- Job: the outer, folding half of a quadcopter's arm. It joins the fold to the rotor and hides the motor's leads.
- Datum: the tube's inner end, on its axis.
- Outside: clamp and end collar are bored for an octagon 30 wide and 38 high, with 7 mm × 45° corner chamfers, their edges rounded to 3 mm.
- Inner end: a spigot is bonded 24 mm deep. It is machined to suit the tube's bore.
- An 8 mm wide clamp grips at 234 mm.
- Outer end: at 264 mm, in the collar. M3 screws enter from both sides at 258 mm, 7 mm above and below the axis.
- Inside: three 3.5 mm leads.
- Load: 85 N upward at 289 mm.
- Light weight matters more than stiffness. The shop stocks no carbon fibre.
- 240 a year, used outdoors.

The bending moment is greatest where the spigot ends: 85 N × (289 − 24) mm = 22.5 N m.

I take eight-sided phenolic laminate tube with a 1.2 mm wall. Its section modulus is about 1,340 mm³, so the stress is 17 MPa, which is low for the material. The piece weighs about 50 g; aluminium of the same section would weigh 98 g. The laminate also insulates the leads, which have 27.6 × 35.6 mm of room.

The price is stiffness. At 7 GPa the boom alone bends about 3 mm under full thrust, which the brief's order of priorities allows.

The tube is sawn to 264 mm. Two 3.1 mm holes are drilled through both side walls for the collar's screws. They lie 6 mm from the end, where little bending remains. There is no other machining.

The model, in FreeCAD:

```python
"""Outer boom."""

import math
import FreeCAD as App
import Part
from FreeCAD import Vector

SIDES = (-1, 1)
BOOM_W, BOOM_H, BOOM_CHAMFER, BOOM_R, BOOM_WALL = 30, 38, 7, 3, 1.2
REACH = 319
ARM_SLEEVE = 30
COLLAR_U = -22
COLLAR_WALL = 3
COLLAR_SCREW_U, COLLAR_SCREW_Z = -31, 7


def both_sides(half):
    return half + [(y, -z) for y, z in reversed(half)]


def octagon(w, h, chamfer_size, radius, length):
    """An octagonal bar along x with rounded long edges."""
    corners = both_sides([(w / 2, h / 2 - chamfer_size), (w / 2 - chamfer_size, h / 2), (chamfer_size - w / 2, h / 2), (-w / 2, h / 2 - chamfer_size)])
    points = [Vector(0, y, z) for y, z in corners]
    bar = Part.Face(Part.makePolygon(points + points[:1])).extrude(Vector(length, 0, 0))
    long_edges = [e for e in bar.Edges if e.BoundBox.XLength > length / 2]
    return bar.makeFillet(radius, long_edges)


def boom_section(length, grow=0.0):
    return octagon(BOOM_W + 2 * grow, BOOM_H + 2 * grow, BOOM_CHAMFER + grow * (2 - math.sqrt(2)), BOOM_R + grow, length)


OUTER_BOOM = REACH + COLLAR_U - COLLAR_WALL - ARM_SLEEVE

length = OUTER_BOOM
holes = [(COLLAR_SCREW_U + REACH - ARM_SLEEVE, side * COLLAR_SCREW_Z) for side in SIDES]
d = 3.1

boom = boom_section(length).cut(boom_section(length, -BOOM_WALL))
for x, z in holes:
    boom = boom.cut(Part.makeCylinder(d / 2, BOOM_W + 2, Vector(x, -BOOM_W / 2 - 1, z), Vector(0, 1, 0)))

result = boom
Part.show(result)
```
